An air regulator leaves the factory with two open pipe ports. Each needs a cap that keeps dirt out until the unit is piped up.

- The port has a plain mouth, 17 mm in diameter and 2 mm deep. Behind it starts a G3/8 thread, 15.25 mm across its crests.
- The port is free to a depth of 16 mm. Around it is a flat painted face 30 mm wide.
- The cap goes in with a straight push and comes out by hand.
- It must grip the plain mouth only and leave the thread untouched.
- It must stay in through packing and transport, without air pressure.
- A fitter must notice it at once.
- Each unit takes two, so 200,000 are needed a year.

Only 2 mm of plain bore is there to hold the cap, so the grip has to allow for variation in that bore. Twelve ribs, 0.9 mm thick, measure 17.3 mm across, which is 0.15 mm a side more than the mouth. Thin separate ribs give way under a thumb, where a solid ring would have to be squeezed all round. They end 1.8 mm deep, just short of the thread, and their last 0.7 mm tapers to lead them in.

The cap is injection moulded in LDPE, which is soft enough for the ribs to yield and does not scratch the paint. Its middle is a cup 8 mm deep, closed at the bottom. The cup clears the thread's crests by at least 0.2 mm a side. Being hollow, it has walls of only about 0.9 to 1.2 mm, which cool quickly in the mould.

A 19.4 mm flange covers the mouth and stops the push. The colour is red, so that the cap is seen.

The flange alone gives fingers nothing to pull the cap out by: it is only 0.9 mm thick and lies flat on the face, with no gap for a nail, and the cup is smooth inside. So a tab rises from the flange's edge, 8 mm wide and 1.2 mm thick. It reaches 6 mm past that edge and stands 0.9 mm clear of the paint, which lets a nail in under it at whatever angle the cap was pushed in.

CAD program (CadQuery, mm):

```python
"""Port cap. Its thin ribs are squeezed into the port's plain mouth; its cup clears the thread's crests."""

import cadquery as cq

PORT_MOUTH = (17, 2)


def sketch(points):
    """A closed outline; a third number rounds that corner."""
    corners = [p[:2] for p in points]
    outline = cq.Sketch().polygon(corners + corners[:1])
    for x, y, radius in [p for p in points if len(p) == 3]:
        outline = outline.reset().vertices(cq.selectors.NearestToPointSelector((x, y, 0))).fillet(radius)
    return outline.reset()


grip_r, grip_l = PORT_MOUTH[0] / 2 + 0.15, PORT_MOUTH[1] - 0.2
rib = (
    cq.Workplane("XZ")
    .polyline([(7, 0), (grip_r, 0), (grip_r, 0.7 - grip_l), (grip_r - 0.5, -grip_l), (7, -grip_l)])
    .close()
    .extrude(0.45, both=True)
)
ribs = cq.Workplane("XY").polarArray(0, 0, 360, 12).eachpoint(lambda loc: rib.val().moved(loc))
tab = (  # to pull the cap out by; its root wraps the flange's edge, and a nail fits under the rest
    cq.Workplane("XZ")
    .polyline([(8.5, 0.3), (10, 0.3), (10, 0.9), (15.7, 0.9), (15.7, 2.1), (8.5, 2.1)])
    .close()
    .extrude(4, both=True)
)

cap = (
    cq.Workplane("XZ")
    .placeSketch(sketch([(9.7, 0), (9.7, 0.9, 0.4), (6.6, 0.9, 0.3), (6.5, -3), (6.1, -3.4), (6, -6.8, 0.5), (0, -6.8), (0, -8), (7.2, -8, 1), (7.45, 0)]))
    .revolve(360, (0, 0, 0), (0, 1, 0))
    .union(ribs)
    .union(tab)
)

result = cap
```
